Fixed roof and far side of a clear air duct over a server board. In mm: x points to the inlet, y to the fixed side, z up; the board is at z −8.

- Inlet collar: from x 336, 227 wide, centred on y 100.5, top z 100, upper corners rounded 7. Keeper plate on it: x 340.9–342.1, central window 25.5 wide, head z 104.5.
- Exhaust holder: 163 wide, centred on y 83.5, top z 141, face x 4.5.
- Heat sinks: to z 64, from y 15 to 150.
- Two sliding side walls have plates 2 thick (2.4 at the notches), at x 92–162 and 187–265, inner ends y 54 and 48. Each moves 20 outwards and locks every 10 against 20 N. Notches: 21 × 3.1, at x 119 and 218, centred 31.25, 21.25 and 11.25 from the inner end.
- Film loops: rivets for 3.2 holes at (136, 120.75), (126, 139.25), (149, 173.75), (139, 184.25).
- See-through, V-0, 80 °C, tool-free; 20,000 yearly.

The roof has to be low over the heat sinks and high at both fan groups, so it is a deck at z 68 between two ramps. Its 2 mm wall leaves 2 mm over the sinks. A bridge lies on the exhaust holder and a lip on the collar.

I mould it in clear V-0 polycarbonate, because the latches can then be part of it. Each plate runs under two lipped rails and a tongue 51 mm long and 2.5 mm thick, whose 3.3 mm tooth drops into the notches. Lifting it takes about 15 N. The clip is a 2 mm arm, 25 mm wide, with a 1.5 mm barb behind the keeper.

Every lip, tongue and the clip has an opening beneath it, so a two-plate tool forms them without slides. Walls have 1 degree of draft, and the mouths' edges lean 3 degrees so that the mould halves can shut there. Along the open side a rim 11.5 mm deep stiffens the deck.

The part in CadQuery (millimetres):

```python
"""Body."""

import cadquery as cq
from math import cos, radians, sin, tan

WALL = 2
DRAFT = 1
EDGE_R = 3  # between roof and walls
PLAY = 0.3  # of the sliding plates
PANEL_DEPTH, PANEL_R = 0.3, 3  # label panels
THROUGH = 400  # length of a cut through everything
FAN, FAN_WEB, FAN_PLAY = 80, 3, 1  # 80 mm fan frames; a web parts the two rear ones
KEEPER = 1.2  # upright sheet on the collar; its window for the clip is 25.5 wide, and its head lies on the clip's arm
REAR_X, FRONT_X = -8, 346
MOUTH_DRAFT = 3  # of the mouths' edges, where cavity and core shut on each other
LEAN = tan(radians(MOUTH_DRAFT))
BRIDGE_Z, DECK_Z, LIP_Z = 143, 68, 102
LEG_X, LEG_Y = 18.5, -3.5  # near leg
REAR_MOUTH = 2 * FAN + FAN_WEB + 2 * (FAN_PLAY + WALL + BRIDGE_Z * tan(radians(DRAFT)))
WAIST_Y = -14  # near edge of the deck's front half
FAR_Y, FAR_WAIST_Y = 196, 189
SPLAY, SPLAY_DRAFT = [(20, FAR_Y), (6, LEG_Y + REAR_MOUTH)], 5  # where the far leg steps out to the far wall
PLAN_R = 6
OVERRUN = 30  # of a form past the edges to which it is trimmed
BLEND_X, FLARE_X = 250, 266  # between these the roof's edges grow to the flare's radius
PLAN = [(REAR_X - OVERRUN, LEG_Y), (150, LEG_Y), (160, WAIST_Y), (FLARE_X, WAIST_Y), (FLARE_X, FAR_WAIST_Y),
        (182, FAR_WAIST_Y), (168, FAR_Y), *SPLAY, (REAR_X - OVERRUN, LEG_Y + REAR_MOUTH)]
ROOF = [(37, BRIDGE_Z, 10), (86, DECK_Z, 10), (286, DECK_Z, 46), (324, LIP_Z, 10)]  # x, z, radius
VISOR_Y, VISOR_R = LEG_Y + 1.5, 16  # the bridge's corner that overhangs the near leg
FOOT_Z, FAR_FOOT_Z, SKIRT_Z = 24, 19, 35  # lower edges: leg and cheeks, far leg, far wall's front half
RIM_Z, RIM_END_Z = 56.5, 59.5  # lower edge of the rim, the beam that carries the deck's open side
CHEEK_FOOT = (FRONT_X - FOOT_Z * LEAN, FOOT_Z, 3)
NEAR_EDGE = [(LEG_X + FOOT_Z * LEAN, FOOT_Z, 2), (47.5, FOOT_Z, 2), (49.5, RIM_Z, 1), (266, RIM_Z, 1), (269, RIM_END_Z, 1),
             (294, RIM_END_Z, 3), (296, FOOT_Z, 3), CHEEK_FOOT]
FAR_EDGE = [(REAR_X + FAR_FOOT_Z * LEAN, FAR_FOOT_Z, 7), (30, FAR_FOOT_Z, 4), (46, 0), (112, 0), (141, 10, 6), (153, SKIRT_Z, 4),
            (314, SKIRT_Z, 10), (330, FOOT_Z, 10), CHEEK_FOOT]
CHEEK_Y, FRONT_MOUTH, FLARE_R = -18, 237, 7
LIP_X = FRONT_X - LIP_Z * LEAN
FLARE_PLAN = [(BLEND_X, WAIST_Y), (310, WAIST_Y, 25), (326, CHEEK_Y, 25), (FRONT_X + OVERRUN, CHEEK_Y),
              (FRONT_X + OVERRUN, CHEEK_Y + FRONT_MOUTH), (335, CHEEK_Y + FRONT_MOUTH, 11), (306, FAR_WAIST_Y, 85), (BLEND_X, FAR_WAIST_Y)]
POCKET_Y, BUTTON_PITCH = 77, 83
BUTTON_X, BUTTON_D, BUTTON_H, BUTTON_R = 11, 16, 3.5, 2.5  # hollow; they face the chassis cover
POCKET_X, POCKET_R, POCKET_DEPTH, POCKET_FLARE, POCKET_RIM_R = 32, 16, 26, 12, 4  # finger pocket
BOSS_DRAFT = 8
CLIP_X, CLIP_Y, CLIP_Z, CLIP_W, CLIP_R = 320, CHEEK_Y + FRONT_MOUTH / 2, 102.5, 25, 3  # spring arm: its root and its underside
CATCH_X = LIP_X + KEEPER + PLAY  # the barb stands behind the keeper
BARB_H, BARB_L, BARB_LAND = 1.5, 4, 0.6  # its lead-in faces the fans
DECK_PANEL, DECK_PANEL_AT = (104, 50), (172, 91)
GATE_AT = (160, 86)
PAD_D, PAD_Z, DIMPLE_D, DIMPLE_POINT = 6.5, DECK_Z + 0.9, 4.5, 118  # the gate's mark: a dimple in a low pad, where the sprue is taken off
SLOTS, SLOT, SLOT_R, SLOT_PITCH, SLOTS_AT = 4, (16, 5), 1, 51, (192, 160)
LUG, LUG_AT, LUG_H, LUG_R = (14, 8), (94, 164), 6, 2.5  # oblong lug under the ramp's foot, cored out from above
REAR_SEAT, FRONT_SEAT = (119, 54, 70), (218, 48, 78)
PLATE_OFFSET = 8
PLATE_Z = DECK_Z + WALL
RAIL_L, RAIL_LIP, RAIL_SETBACK = 41, 3, 11
RAIL_FLARE, RAIL_FLARE_L = 1.2, 3  # lead-in under each lip
SEAT_DRAFT, SHUT_OFF = 3, 1.5  # draft of the openings under tongues, lips and clip, and their margin
TONGUE_L, TONGUE_W, TONGUE_T, TIP_W, TIP_L, TIP_RISE, TIP_R = 51, 30, 2.5, 27, 7, 2.5, 8
TRACK_H = 0.4
TRACK_Z = PLATE_Z + TRACK_H
TONGUE_Z = TRACK_Z + PLAY  # its underside
ROOT_R = 1  # at the tongue's root
TOOTH_AT, TOOTH_L, TOOTH_W, TOOTH_H, TOOTH_CHAMFER = 30, 2.5, 18, 3.3, 1.6
PRELOAD = 0.3  # the tongue is drawn as moulded: a shoulder behind the tooth presses so far into the track
BAYS, BAY_Y = [(51, 148, LEG_Y), (200, 264, WAIST_Y)], -23.3
SIDE_R = 2.5
WIDE_AT, WIDE_W = (131, 130), 36
NARROW_AT, NARROW_W = (144, 179), 20
LAP_GAP = 1
RIVET_X, RIVET_HOLE_D = 5, 3.2  # a nylon snap rivet, pushed in from above, holds each end to the deck


def nearest(x, y, z):
    """A selector for what has its centre nearest to a point."""
    return cq.selectors.NearestToPointSelector((x, y, z))


def outline(points):
    """A sketch through (x, y) or (x, y, corner radius) points."""
    sketch = cq.Sketch().face(cq.Wire.makePolygon([cq.Vector(x, y, 0) for x, y, *_ in points], close=True))
    for x, y, *radius in points:
        if radius:
            sketch = sketch.vertices(nearest(x, y, 0)).fillet(*radius).reset()
    return sketch


def moved_sides(points, shifts):
    """The points of a counterclockwise outline after each side, from its point to the next, has moved inwards by its shift."""
    moved = []
    for i, (x, y, *radius) in enumerate(points):
        before, after = points[i - 1], points[(i + 1) % len(points)]
        a = cq.Vector(x - before[0], y - before[1], 0).normalized()
        b = cq.Vector(after[0] - x, after[1] - y, 0).normalized()
        turn = a.cross(b).z
        step = (b * shifts[i - 1] - a * shifts[i]) * (1 / turn)
        growth = -shifts[i] if turn > 0 else shifts[i]
        moved.append((x + step.x, y + step.y, *(r + growth for r in radius)))
    return moved


def roof_edges(form):
    """The edges between a form's roof and its walls."""
    edges = [edge for face in form.faces().vals() if face.normalAt().z > 0.3 for edge in face.Edges()]
    return [edge for edge in edges if sum(edge.isSame(other) for other in edges) == 1]


def ahead_of(x):
    """All that lies ahead of x."""
    return cq.Workplane("YZ", origin=(x, 0, 0)).rect(2 * THROUGH, 2 * THROUGH).extrude(THROUGH)


def post(x, y, size, z, top, slope=SEAT_DRAFT, radius=0):
    """A drafted block from the floor to top, which has that size at the height z."""
    length, width = (side + 2 * z * tan(radians(slope)) for side in size)
    block = cq.Workplane("XY", origin=(x, y, 0)).rect(length, width).extrude(top, taper=slope)
    if radius:
        block = block.edges("not #Z").fillet(radius)
    return block


def pocket_form(inset):
    """The finger pocket: a trough with a round end, which runs out through the ramp."""
    radius, rise, flare = POCKET_R + inset, POCKET_DEPTH, radians(POCKET_FLARE)
    bowl_y, bowl_z = radius * cos(flare), -radius * sin(flare)
    flank_y, flank_z = bowl_y + rise * sin(flare), bowl_z + rise * cos(flare)
    middle = radians(-90 + (90 - POCKET_FLARE) / 2)
    plane = cq.Workplane("YZ", origin=(POCKET_X, POCKET_Y, BRIDGE_Z - POCKET_DEPTH + POCKET_R))
    end = (
        plane.moveTo(0, -radius)
        .threePointArc((radius * cos(middle), radius * sin(middle)), (bowl_y, bowl_z))
        .lineTo(flank_y, flank_z)
        .lineTo(0, flank_z)
        .close()
        .revolve(180, (0, 0, 0), (0, 1, 0))
    )
    trough = (
        plane.moveTo(-flank_y, flank_z)
        .lineTo(-bowl_y, bowl_z)
        .threePointArc((0, -radius), (bowl_y, bowl_z))
        .lineTo(flank_y, flank_z)
        .close()
        .extrude(2 * POCKET_X)
    )
    return end.union(trough)


def roof_form(inset):
    """All that lies under bridge, ramps, deck and lip."""
    back, ahead = REAR_X - 2 * OVERRUN, FRONT_X + 2 * OVERRUN
    points = [(ahead, -OVERRUN), (ahead, LIP_Z), *reversed(ROOF), (back, BRIDGE_Z), (back, -OVERRUN)]
    profile = outline(moved_sides(points, [inset] * len(points)))
    return cq.Workplane("XZ", origin=(0, THROUGH, 0)).placeSketch(profile).extrude(2 * THROUGH)


def flare_form(inset):
    """The flare as a solid: its outside, or with inset = WALL the room within it."""
    plan = outline(moved_sides(FLARE_PLAN, [inset] * len(FLARE_PLAN)))
    flare = cq.Workplane("XY").placeSketch(plan).extrude(LIP_Z + WALL, taper=DRAFT).intersect(roof_form(inset))
    flare = flare.newObject(roof_edges(flare)).fillet(FLARE_R - inset)
    return flare.intersect(ahead_of(FLARE_X))


def solid_of(faces):
    """The solid that these faces enclose."""
    return cq.Solid.makeSolid(cq.Shell.makeShell(faces))


def duct_walls(inset):
    """The block within the duct's drafted walls, with its upright corners rounded."""
    height = BRIDGE_Z + WALL
    foot = moved_sides([(x, y, PLAN_R) for x, y in PLAN], [inset] * len(PLAN))
    head = moved_sides(foot, [height * tan(radians(SPLAY_DRAFT if corner == SPLAY[0] else DRAFT)) for corner in PLAN])
    lower = [cq.Vector(x, y, 0) for x, y, _ in foot]
    upper = [cq.Vector(x, y, height) for x, y, _ in head]
    sides = [[lower[i - 1], lower[i], upper[i], upper[i - 1]] for i in range(len(PLAN))]
    block = cq.Workplane(obj=solid_of(
        [cq.Face.makeFromWires(cq.Wire.makePolygon(corners, close=True)) for corners in (lower, upper, *sides)]))
    for low, high, (_, _, radius) in zip(lower, upper, foot):
        block = block.edges(nearest(*((low + high) * 0.5).toTuple())).fillet(radius)
    return block


def is_flat(face):
    """Whether a face has the same normal at its middle and at a corner."""
    return (face.normalAt() - face.normalAt(face.Vertices()[0].Center())).Length < 1e-3


def duct_form(inset):
    """The duct as a solid: its outside, or with inset = WALL the room within it."""
    form = duct_walls(inset).intersect(roof_form(inset))
    form = form.newObject(roof_edges(form)).fillet(EDGE_R - inset)
    # flare, and the blend that leads to it, whose deck and walls stay plane
    form = form.cut(ahead_of(BLEND_X))
    flare = flare_form(inset)
    blend = cq.Solid.makeLoft([flare.faces("<X").val().outerWire(), form.faces(">X").val().outerWire()], True)
    blend = solid_of([cq.Face.makeFromWires(face.outerWire()) if is_flat(face) else face for face in blend.Faces()])
    form = form.union(cq.Workplane(obj=blend)).union(flare)
    # finger pocket with its rounded rim
    pocket = pocket_form(inset)
    rim = [edge.Center() for edge in roof_edges(form.intersect(pocket))]
    form = form.cut(pocket)
    form = form.edges().filter(lambda e: min((e.Center() - at).Length for at in rim) < 0.01).fillet(POCKET_RIM_R - inset)
    # buttons
    buttons = (
        cq.Workplane("XY", origin=(BUTTON_X, POCKET_Y, BRIDGE_Z - WALL))
        .pushPoints([(0, -BUTTON_PITCH / 2), (0, BUTTON_PITCH / 2)])
        .circle(BUTTON_D / 2 - inset)
        .extrude(WALL + BUTTON_H - inset, taper=BOSS_DRAFT)
        .edges(">Z")
        .fillet(BUTTON_R - inset)
    )
    return form.union(buttons)


def mouths():
    """All that lies between the two mouths."""
    near, far = CHEEK_Y - OVERRUN, FAR_Y + 2 * OVERRUN
    plan = outline([(LEG_X, near), (FRONT_X, near), (FRONT_X, far), (REAR_X, far), (REAR_X, VISOR_Y, VISOR_R), (LEG_X, VISOR_Y)])
    return cq.Workplane("XY").placeSketch(plan).extrude(BRIDGE_Z + 2 * BUTTON_H, taper=MOUTH_DRAFT)


def under_edge(edge, way):
    """All that lies under the lower edge of the near side (way = 1) or the far side (way = -1)."""
    first, last = edge[0][0] - 1, edge[-1][0] + 1
    profile = outline([(first - OVERRUN, -1), (first - OVERRUN, DECK_Z), (first, DECK_Z), *edge,
                       (last, DECK_Z), (last + OVERRUN, DECK_Z), (last + OVERRUN, -1)])
    return cq.Workplane("XZ", origin=(0, POCKET_Y, 0)).placeSketch(profile).extrude(way * THROUGH)


def bay(start, end, rim, inset):
    """A bay as a solid: its outside, which reaches into the duct, or with inset = WALL the room between its wall and the rim."""
    back = rim + (DECK_Z * tan(radians(DRAFT)) - PLAY if inset else OVERRUN)
    front, top = BAY_Y + inset, DECK_Z - inset
    block = post((start + end) / 2, (front + back) / 2, (end - start - 2 * inset, back - front), top, top, DRAFT)
    return block.edges("not <Z").fillet(SIDE_R - inset)


def outer_form():
    """The duct between its mouths, with the bays, all solid down to the floor."""
    form = duct_form(0).intersect(mouths())
    for place in BAYS:
        form = form.union(bay(*place, 0))
    return form


def clip():
    """The clip's arm, which rises from the ramp, and its barb, solid down to the deck's height."""
    back, top, tip = CLIP_X - WALL, CLIP_Z + WALL, CATCH_X + BARB_L
    profile = outline([(back - 1, DECK_Z), (back, top, CLIP_R + WALL), (CATCH_X, top), (CATCH_X, top + BARB_H),
                       (CATCH_X + BARB_LAND, top + BARB_H), (tip + PLAY, top - WALL / 2), (tip + PLAY, DECK_Z)])
    block = post(tip - OVERRUN, CLIP_Y, (2 * OVERRUN, CLIP_W), top, top + 2 * BARB_H, DRAFT, CLIP_R)
    return block.intersect(cq.Workplane("XZ", origin=(0, THROUGH, 0)).placeSketch(profile).extrude(2 * THROUGH))


def clip_room():
    """The opening in ramp and lip under the clip, up to its underside."""
    reach = CATCH_X + BARB_L + SHUT_OFF - CLIP_X
    room = post(CLIP_X + reach / 2, CLIP_Y, (reach, CLIP_W + 2 * SHUT_OFF), CLIP_Z, CLIP_Z)
    return room.edges(nearest(CLIP_X, CLIP_Y, CLIP_Z)).fillet(CLIP_R)


def rail_places(seat):
    """For each rail: the x of the plate's edge, the way to the plate's middle, and the rail's y."""
    x, root, width = seat
    return [(x + PLATE_OFFSET - way * width / 2, way, root - RAIL_SETBACK - RAIL_L / 2) for way in (1, -1)]


def seat_room(seat):
    """The openings in the deck under the tongue and the rails' lips, up to their undersides."""
    x, root, _ = seat
    tip, reach = root - TONGUE_L, TONGUE_L + SHUT_OFF
    profile = outline([(root + OVERRUN, 0), (root + OVERRUN, TONGUE_Z), (tip + TIP_L, TONGUE_Z, TIP_R), (tip, TONGUE_Z + TIP_RISE),
                       (tip - OVERRUN, TONGUE_Z + TIP_RISE), (tip - OVERRUN, 0)])
    room = (
        post(x, root - reach / 2, (TONGUE_W + 2 * SHUT_OFF, reach), TONGUE_Z, TONGUE_Z + 2 * TIP_RISE)
        .intersect(cq.Workplane("YZ").placeSketch(profile).extrude(THROUGH))
        .edges(nearest(x, root, TONGUE_Z))
        .fillet(ROOT_R)
    )
    for edge, way, y in rail_places(seat):
        lip, entry = PLATE_Z + PLAY, y - RAIL_L / 2
        profile = outline([(root, 0), (root, lip), (entry + RAIL_FLARE_L, lip), (entry, lip + RAIL_FLARE),
                           (entry - OVERRUN, lip + RAIL_FLARE), (entry - OVERRUN, 0)])
        block = post(edge + way * (RAIL_LIP + PLAY) / 2, y, (RAIL_LIP + 3 * PLAY, RAIL_L + 1), lip, lip + 2 * RAIL_FLARE)
        room = room.union(block.intersect(cq.Workplane("YZ").placeSketch(profile).extrude(THROUGH)))
    return room


def rivet_places(width):
    """A baffle's two rivets, from the top of its loop."""
    return [(way * RIVET_X, -way * (width + LAP_GAP) / 4) for way in (1, -1)]


def rivets():
    """The four rivets' places on the deck."""
    return [(x + dx, y + dy) for (x, y), width in ((WIDE_AT, WIDE_W), (NARROW_AT, NARROW_W)) for dx, dy in rivet_places(width)]


def lug(inset):
    """The lug as a solid: its outside, or with inset = WALL the hollow within it."""
    length, width = (side - 2 * inset for side in LUG)
    return (
        cq.Workplane("XY", origin=(*LUG_AT, DECK_Z))
        .slot2D(length, width, 90)
        .extrude(inset - WALL - LUG_H, taper=SEAT_DRAFT)
        .edges("<Z")
        .fillet(LUG_R - inset)
    )


def tongue(x, root):
    """The spring tongue with its upturned tip, solid down to the deck."""
    tip, top, back, heel = root - TONGUE_L, TONGUE_Z + TONGUE_T, root + TONGUE_T, root + 2 * TONGUE_T
    plan = outline([(-TIP_W / 2, tip - PLAY, WALL), (TIP_W / 2, tip - PLAY, WALL), (TONGUE_W / 2, heel + 1), (-TONGUE_W / 2, heel + 1)])
    profile = outline([(heel, 0), (heel, DECK_Z), (back + PLAY, DECK_Z, ROOT_R), (back, top, TONGUE_T),
                       (tip + TIP_L + 0.5, top, TIP_R - TONGUE_T), (tip + 1, top + TIP_RISE - PLAY), (tip, TONGUE_Z + TIP_RISE), (tip, 0)])
    return (
        cq.Workplane("XY", origin=(x, 0, DECK_Z - 1))
        .placeSketch(plan)
        .extrude(top + 2 * TIP_RISE - DECK_Z, taper=DRAFT)
        .intersect(cq.Workplane("YZ").placeSketch(profile).extrude(THROUGH))
    )


def rail(edge, way, y):
    """A guide rail, whose lip reaches over the plate's edge, solid down to the deck."""
    return (
        cq.Workplane("XY", origin=(edge + way * (RAIL_LIP - WALL - PLAY) / 2, y, DECK_Z - 1))
        .rect(RAIL_LIP + WALL + PLAY, RAIL_L)
        .extrude(2 * WALL + PLAY + 1, taper=DRAFT)
        .edges(">Z")
        .edges("<X" if way > 0 else ">X")
        .fillet(WALL)
    )


body = outer_form().union(clip()).cut(duct_form(WALL)).cut(clip_room())
for place in BAYS:
    body = body.cut(bay(*place, WALL))
body = body.cut(under_edge(NEAR_EDGE, 1)).cut(under_edge(FAR_EDGE, -1))

# fence: the rail by the ramp runs on over the bay, so that a push on the long wall can't cock the plate
edge, _, y = rail_places(REAR_SEAT)[0]
body = body.union(
    cq.Workplane("XY", origin=(edge - WALL, BAY_Y + SIDE_R, DECK_Z))
    .box(WALL - PLAY, y - BAY_Y - SIDE_R, WALL - PLAY, centered=False)
)

for seat in (REAR_SEAT, FRONT_SEAT):
    x, root, _ = seat
    body = body.union(tongue(x, root))
    for edge, way, y in rail_places(seat):
        body = body.union(rail(edge, way, y))
    body = body.cut(seat_room(seat))
    # tooth: its square flanks lock the plate both ways
    shoulder = -PLAY - PRELOAD
    tooth = outline([(TOOTH_L, 0), (-TOOTH_L, 0), (-TOOTH_L, TOOTH_CHAMFER - TOOTH_H), (TOOTH_CHAMFER - TOOTH_L, -TOOTH_H),
                     (0, -TOOTH_H), (0, shoulder), (TOOTH_L, shoulder)])
    body = body.union(
        cq.Workplane("YZ", origin=(x - TOOTH_W / 2, root - TOOTH_AT, TONGUE_Z)).placeSketch(tooth).extrude(TOOTH_W)
    )

body = body.union(lug(0)).cut(lug(WALL))

# row of slots, and holes for the rivets
body = body.cut(
    cq.Workplane("XY", origin=(*SLOTS_AT, DECK_Z - 2 * WALL))
    .rarray(SLOT_PITCH, 1, SLOTS, 1)
    .rect(*SLOT)
    .extrude(4 * WALL)
    .edges("|Z")
    .fillet(SLOT_R)
)
body = body.cut(
    cq.Workplane("XY", origin=(0, 0, DECK_Z - 2 * WALL)).pushPoints(rivets()).circle(RIVET_HOLE_D / 2).extrude(4 * WALL)
)

# raised label panel, which also leads the melt away from the gate, and the gate's mark
body = body.union(
    cq.Workplane("XY", origin=(*DECK_PANEL_AT, DECK_Z)).rect(*DECK_PANEL).extrude(PANEL_DEPTH).edges("|Z").fillet(PANEL_R)
)
body = body.union(
    cq.Workplane("XY", origin=(*GATE_AT, DECK_Z)).circle(PAD_D / 2).extrude(PAD_Z - DECK_Z, taper=BOSS_DRAFT)
)
dimple = DIMPLE_D / 2 / tan(radians(DIMPLE_POINT / 2))
body = body.cut(cq.Workplane(obj=cq.Solid.makeCone(0, DIMPLE_D / 2, dimple, cq.Vector(*GATE_AT, PAD_Z - dimple))))

result = body
```
